Audio signals pass from a 2.4 mm pin to a soldered wire through this contact, three to a connector, so 600,000 are needed a year.

Datum: the shoulder in the plastic housing on which the contact stops; forward is toward the pin.

- Behind the shoulder the seat is 4.42 × 3.02 mm with 0.86 mm corners, 2.5 long, then widens slightly. The contact goes in from the rear and should be lightly gripped.
- Ahead is a slot 1.9 × 4.42 mm, narrowing to about 4.2 wide at its end, which is 9.3 mm from the shoulder for two of the contacts and 8.3 mm for the third. There the pin enters by a 2.6 mm hole and may sit 0.1 mm off centre.
- A strut's face backs the contact 15.1 mm behind the shoulder; it covers only the side facing away from the connector's axis. Wires arrive past it, on the other side.
- The solder point takes a 24 AWG wire and a 0.5 mm link.
- At least 1 N on each side of a centred pin, for 1,000 matings.

Phosphor bronze springs well and solders easily; silver plating keeps the contact resistance low. At 600,000 a year the piece is blanked from 0.3 mm strip and formed on a multi-slide.

It is a trough 4.5 × 3.1 mm, 0.08 mm over its seat. Two pairs of wings close it, at the front for the grip and at the rear for the strut to bear on. The trough's sides run forward as two jaws, 1.3 mm wide, leaning in by 11° to a 1.9 mm throat. The pin opens each by 0.25 mm over 5.7 mm of length, which gives 1.3 N and about 380 MPa at the root, within hard bronze's reach.

The jaws flare to a 2.8 mm mouth, wider than the entry hole, so a pin off centre still goes between them. The wide barrel leaves the jaws room to follow it. At the rear the trough runs on for 4 mm, open on top, as a solder cup.

The model, in CadQuery:

```python
"""Contact. A trough, closed by two pairs of wings. Its sides run forward as sprung jaws; its open end is the solder cup."""

import math

import cadquery as cq

INSERT_L = 25.6
STRIP_T = 0.3
TUBE_X = 10.5
TUBE_W = 4.5
TUBE_H = 3.1
TUBE_R = 0.6
TUBE_L, CUP_L, SEAT_L, WING_LIP = INSERT_L - TUBE_X, 4, 2.5, 1
WINGS_X, JAW_W = (0, TUBE_L - SEAT_L), TUBE_H - 2 * (TUBE_R + STRIP_T)
JAW_ROOT, JAW_L, JAW_ANGLE, JAW_R = 0.3, 5, 11, 1.2  # the jaws close to 1.9; a pin opens each by 0.25, at 1.3 N
FLARE_L = 0.5
FLARE_ANGLE = 30

side, corner = (TUBE_W - STRIP_T) / 2, TUBE_R + STRIP_T / 2


def tube(width, height, radius):
    return (
        cq.Workplane("YZ")
        .rect(width, height)
        .extrude(TUBE_L + CUP_L)
        .edges("|X")
        .fillet(radius)
    )


def opening(start, length, width, bottom):
    """A cutter for the top of the tube, from the height bottom upwards."""
    return (
        cq.Workplane("XY", origin=(start, 0, bottom))
        .box(length, width, TUBE_H, centered=(False, True, False))
    )


def jaw_edge(offset):
    """The corners of one edge of the jaw's strip, from root to tip, at an offset from its middle line."""
    a, f = math.radians(JAW_ANGLE), math.radians(FLARE_ANGLE)
    knee_r = JAW_R + STRIP_T / 2 + offset
    throat_r = JAW_R + STRIP_T / 2 - offset
    x, y = 0, side + offset
    points = [(x, y)]
    for dx, dy in (
        (-JAW_ROOT, 0),
        (-knee_r * math.sin(a), -knee_r * (1 - math.cos(a))),
        (-JAW_L * math.cos(a), -JAW_L * math.sin(a)),
        (-throat_r * (math.sin(a) + math.sin(f)), throat_r * (math.cos(a) - math.cos(f))),
        (-FLARE_L * math.cos(f), FLARE_L * math.sin(f)),
    ):
        x, y = x + dx, y + dy
        points.append((x, y))
    return points


# trough, wings and solder cup
wings_end = WINGS_X[0] + SEAT_L
contact = (
    tube(TUBE_W, TUBE_H, TUBE_R + STRIP_T)
    .cut(tube(TUBE_W - 2 * STRIP_T, TUBE_H - 2 * STRIP_T, TUBE_R))
    .cut(opening(0, TUBE_L, 2 * (side - corner - WING_LIP), 0))
    .cut(opening(wings_end, WINGS_X[1] - wings_end, 2 * TUBE_W, JAW_W / 2))
    .cut(opening(TUBE_L, 2 * CUP_L, 2 * TUBE_W, 0))
)

# jaws
outer, inner = jaw_edge(STRIP_T / 2), jaw_edge(-STRIP_T / 2)
jaw = (
    cq.Workplane("XY")
    .moveTo(*outer[0])
    .lineTo(*outer[1])
    .tangentArcPoint(outer[2], relative=False)
    .lineTo(*outer[3])
    .tangentArcPoint(outer[4], relative=False)
    .lineTo(*outer[5])
    .lineTo(*inner[5])
    .lineTo(*inner[4])
    .tangentArcPoint(inner[3], relative=False)
    .lineTo(*inner[2])
    .tangentArcPoint(inner[1], relative=False)
    .lineTo(*inner[0])
    .close()
    .extrude(JAW_W / 2, both=True)
)

result = contact.union(jaw).union(jaw.mirror("XZ"))
```
